First rib past the root rib of a drone's tapering outer wing, which also holds one side of the flap servo's bay. One in each wing, 40 a year. Datum: leading edge at the panel's root.

- Station: 180 mm out. There the room between the skins starts 19 mm aft, and reaches 29.3 mm above and 15.6 mm below the chord line on a NACA four-digit curve. It shrinks outward. An epoxy bead fills its first 4.5 mm.
- Spar: 25 mm square, centred 133 mm aft, 6 mm up.
- Rear spar: 3 mm plywood, front face 258 mm aft. Its slot for this rib is 8.2 mm high, centred 4 mm up.
- Five stiffeners, 1.5 mm thick, cross under the upper skin at 76, 114, 152, 190 and 228 mm, with 4 mm of their depth there.
- The servo bay's frame is bonded to the inboard face, from 157 to 221 mm aft. The servo can push with 100 N.
- Leads pass 96 mm aft.

A laser cuts square edges, but this wing tapers. I therefore take the outline at the rib's outboard face, the smaller one, so that the skins close without riding on a corner. The glue fills the small wedge at the other face.

3 mm plywood is enough: the spar carries the bending, and the rib holds the skins' shape and spreads the servo's 100 N. The spar passes through a 25.2 mm square hole. An 8 mm tenon locks the rib in the rear spar, and five notches, 1.7 mm wide, take the stiffeners.

Ahead of the spar there are two round holes. The 30 mm one at 96 mm passes the leads, and the 22 mm one at 58 mm saves mass. There is 12 mm of wood between them. Behind the spar the rib has notches but no holes, since the servo bay's frame needs that face for its glue.

CAD program (build123d, mm):

```python
"""Panel rib A. X runs aft and Y up from the datum; Z runs along the span, from the rib's own mid-plane, 180 mm out.

The code serves all six ribs of the panel. The third and fourth are aluminium: they hand the tip spar's load to the main spar.
"""

import math
from build123d import *

PLY = 3
PLATE = 3.04  # aluminium sheet
BOND = 0.1  # glue line
SKIN = 0.75
CHORD = 386
PANEL = [(0, 0, CHORD, 14.4), (620, 63, 374, 12.6), (1125, 158, 350, 8.7)]
HINGE_U = 278
HINGE_W = 4
SKIN_EDGE = 271.5
SPAR_U = 133
SPAR_W = 6
SPAR = 25
PANEL_SPAR_END = 704
TIP_SPAR_U, TIP_SPAR, REAR_SPAR_U = 205, 12, 258
PANEL_HARNESS_U = 96
RIB_TENON = 8
STIFFENER = 1.5
STIFFENER_LAP = 4
NOSE_FILLET = 4.5
PANEL_STIFFENERS = {76: 2, 114: 3, 152: 4, 190: 5, 228: 5}  # along a panel's chord, and the rib that each ends in
FLAP = (3, 401, 161, (45, 350))
AILERON = (405, 1203, 548, (450, 770, 1070))
ARM_PLANE = 5.5
TRAY_SPAN = (-48, 21)
TRAY_LEDGE = 2
SERVO_RIB = TRAY_SPAN[1] + TRAY_LEDGE - ARM_PLANE + BOND + PLY / 2  # from a horn to the rib that carries its servo
PANEL_RIBS = (FLAP[2] + SERVO_RIB, 370, AILERON[2] + SERVO_RIB, 700, 905, 1108)


def about(size, middle=0):
    return middle - size / 2, middle + size / 2


def curve(points):
    return Edge.make_spline([Vector(p) for p in points], parameters=list(range(len(points))))


def between(table, at):
    """The row of a table at a value of its first column."""
    i = max(0, min(sum(row[0] <= at for row in table) - 1, len(table) - 2))
    a, b = table[i], table[i + 1]
    return [p + (q - p) * (at - a[0]) / (b[0] - a[0]) for p, q in zip(a, b)]


def fullness(t):
    """The NACA four-digit thickness, 1 at its largest; t is the root of the share of the chord."""
    return 2.969 * t - 1.26 * t ** 2 - 3.516 * t ** 4 + 2.843 * t ** 6 - 1.036 * t ** 8


def flank(station, up, out, end, hinge=(HINGE_U, HINGE_W), count=16):
    """Points from the nose to u = end along the upper (up = 1) or lower side, so far outside the skin's inner face."""
    _, lead, trail, radius = station
    lead += SKIN
    height = (radius - SKIN + up * hinge[1]) / fullness(math.sqrt((hinge[0] - lead) / (trail - lead)))
    if out < 0:
        lead, height, out = lead - 2 * out, height + out, 0
    points = []
    for i in range(count + 1):
        t = math.sqrt((end - lead) / (trail - lead)) * i / count
        along = Vector(2 * t * (trail - lead), height * (fullness(t + 1e-5) - fullness(t)) / 1e-5).normalized()
        points.append((lead + (trail - lead) * t * t - out * along.Y * (i < count), up * (height * fullness(t) + out * along.X)))
    return points


def panel_flank(s, up, out, count=16):
    rows = [[row[0], *(v for p in flank(row, up, out, SKIN_EDGE, count=count) for v in p)] for row in PANEL]
    values = between(rows, s)[1:]
    return list(zip(values[::2], values[1::2]))


def skin_height(s, u, up, out):
    return between(panel_flank(s, up, out, 60), u)[1]


def aerofoil(upper, lower, z=0):
    upper, lower = ([(u, w, z) for u, w in side] for side in (upper, lower))
    return Face(Wire([curve(upper), Edge.make_line(upper[-1], lower[-1]), curve(lower)]))


def rib_blank(s, tenon=True):
    """The room between the skins at a station, back to the rear spar."""
    with BuildSketch() as blank:
        add(aerofoil(panel_flank(s, 1, -BOND), panel_flank(s, -1, -BOND)))
        with Locations((REAR_SPAR_U, 0)):
            Rectangle(40, 80, align=(Align.MIN, Align.CENTER), mode=Mode.SUBTRACT)
        if tenon:
            with Locations((REAR_SPAR_U, HINGE_W)):
                Rectangle(PLY, RIB_TENON, align=(Align.MIN, Align.CENTER))
            with Locations((between(PANEL, s)[1] + SKIN + NOSE_FILLET + BOND, 0)):
                Rectangle(20, 80, align=(Align.MAX, Align.CENTER), mode=Mode.SUBTRACT)
    return blank.sketch


def rib_holes(s, places, spar=True):
    """The spar's square, and round holes that lighten a rib and pass the leads."""
    with BuildSketch() as holes:
        if spar:
            with Locations((SPAR_U, SPAR_W)):
                Rectangle(SPAR + 2 * BOND, SPAR + 2 * BOND)
        for u in places:
            top, bottom = skin_height(s, u, 1, 0), skin_height(s, u, -1, 0)
            with Locations((u, (top + bottom) / 2)):
                Circle(min((top - bottom) // 2 - 6, 15))
    return holes.sketch


def stiffener_top(s, u):
    return min(skin_height(s, edge, 1, 0) for edge in about(STIFFENER, u)) - BOND


number = 0

s = PANEL_RIBS[number]
lightening = [(PANEL_HARNESS_U, 58), (PANEL_HARNESS_U, 172, 208, 238), (PANEL_HARNESS_U, 172, 238), (170, 236), (165, 236), (232,)][number]
with BuildPart() as rib:
    with BuildSketch():
        add(rib_blank(s + PLY / 2))
        add(rib_holes(s, lightening, s < PANEL_SPAR_END), mode=Mode.SUBTRACT)
        if number >= 2:
            with Locations((TIP_SPAR_U, HINGE_W + 2)):
                Circle(TIP_SPAR / 2 + BOND, mode=Mode.SUBTRACT)
        with Locations(*[(u, stiffener_top(s, u)) for u, last in PANEL_STIFFENERS.items() if number <= last]):
            Rectangle(STIFFENER + 2 * BOND, 2 * (STIFFENER_LAP + BOND), mode=Mode.SUBTRACT)
    extrude(amount=(PLATE if number in (2, 3) else PLY) / 2, both=True)

result = rib.part
```
